Background: the inner half of a drone's folding arm joins a socket at the body to a second socket that carries the outer half. All positions are along the arm from the body joint's face.

1. First socket: bore 30.1 mm, from 4 to 46 mm.
2. Second socket: same bore, from 210 to 252 mm, its axis parallel to the first and 47.5 mm higher.
3. M3 pegs stop the part from turning: at 32 mm from both sides, and at 228 mm from above and below.
4. The rotor lifts with 138 N at 621 mm.
5. A cable bundle 10.5 mm across is drawn through, and a rubber grip 26.5 mm across is pressed into the far end.
6. Outdoors, 300 a year. We cannot work carbon fibre.

I make the rise in one piece of tube, since a joint in the middle would add mass and another place to work loose.

The tube is 30 × 2 mm in 6061. The worst moment is at the first socket's mouth: 138 N × 0.575 m = 79 N m. Over 1,155 mm³ that gives 69 MPa, about a quarter of yield. The first bend is worse off, since a curved tube flattens under load. At 84 mm the moment is 138 N × 0.537 m = 74 N m, or 64 MPa in straight tube; the handbook factor for this curve, 1.95 / (2 × 60 / 14²)^(2/3) = 2.7, makes that about 173 MPa. This is still under two thirds of the yield of 276 MPa. The 26 mm bore passes the bundle easily and squeezes the grip by 0.5 mm.

Two bends of 35° at 60 mm radius, twice the diameter, with 45 mm straight between them, give the 47.5 mm rise. They lie between 84 and 190 mm, so both sockets hold straight tube. The tube is bent in the softer T4 temper and aged afterwards, because hardened 6061 may crack at that radius.

The peg holes are 3.1 mm and are drilled after bending, so that they line up with the finished S. Paint protects the outside, except for the 42 mm at each end that lie in the sockets. These are masked, since a coat of only 0.06 mm would make the tube 30.12 mm thick, too much for the 30.1 mm bores.

CAD program (OpenSCAD, mm):

```openscad
// Inner tube. Rises through an S-bend from the root sleeve to the fork sleeve.

$fn = 96;

eps = 0.01;
TUBE_D = 30;
TUBE_WALL = 2;
S_START = 84;
S_RADIUS = 60;
S_ANGLE = 35;
S_MIDDLE = 45;
S_RISE = 2 * S_RADIUS * (1 - cos(S_ANGLE)) + S_MIDDLE * sin(S_ANGLE);
S_RUN = 2 * S_RADIUS * sin(S_ANGLE) + S_MIDDLE * cos(S_ANGLE);
FOLD_X = 256;  // from the root, along the arm
SLEEVE_LIP = 4;
// the pegs' places, from the body joint's face and back from FOLD_X, and the diameter of their holes
ARM_PEG_X = 32;
FORK_PEG_X = 28;
PEG_HOLE = 3.1;

end = FOLD_X - SLEEVE_LIP;

// The centre line as [x, z, slope], longer by extra at both ends.
function s_path(extra = 0) = [
    [SLEEVE_LIP - extra, 0, 0],
    for (a = [0 : S_ANGLE])
        [S_START + S_RADIUS * sin(a), S_RADIUS * (1 - cos(a)), a],
    for (a = [S_ANGLE : -1 : 0])
        [S_START + S_RUN - S_RADIUS * sin(a), S_RISE - S_RADIUS * (1 - cos(a)), a],
    [end + extra, S_RISE, 0]
];

// A solid round bar along a path in the XZ plane.
module bent_rod(d, path) {
    n = $fn;
    last = len(path) - 1;
    points = [
        for (p = path, j = [0 : n - 1])
            let (t = 360 * j / n, u = d / 2 * cos(t), v = d / 2 * sin(t))
                [p[0] - u * sin(p[2]), v, p[1] + u * cos(p[2])]
    ];
    faces = [
        [for (j = [n - 1 : -1 : 0]) j],
        for (i = [0 : last - 1], j = [0 : n - 1])
            let (k = (j + 1) % n)
                [i * n + j, i * n + k, (i + 1) * n + k, (i + 1) * n + j],
        [for (j = [0 : n - 1]) last * n + j]
    ];
    polyhedron(points = points, faces = faces, convexity = 6);
}

difference() {
    bent_rod(TUBE_D, s_path());
    bent_rod(TUBE_D - 2 * TUBE_WALL, s_path(eps));

    translate([ARM_PEG_X, -20, 0])
        rotate([-90, 0, 0])
            cylinder(d = PEG_HOLE, h = 40);
    translate([FOLD_X - FORK_PEG_X, 0, S_RISE - 20])
        cylinder(d = PEG_HOLE, h = 40);
}
```
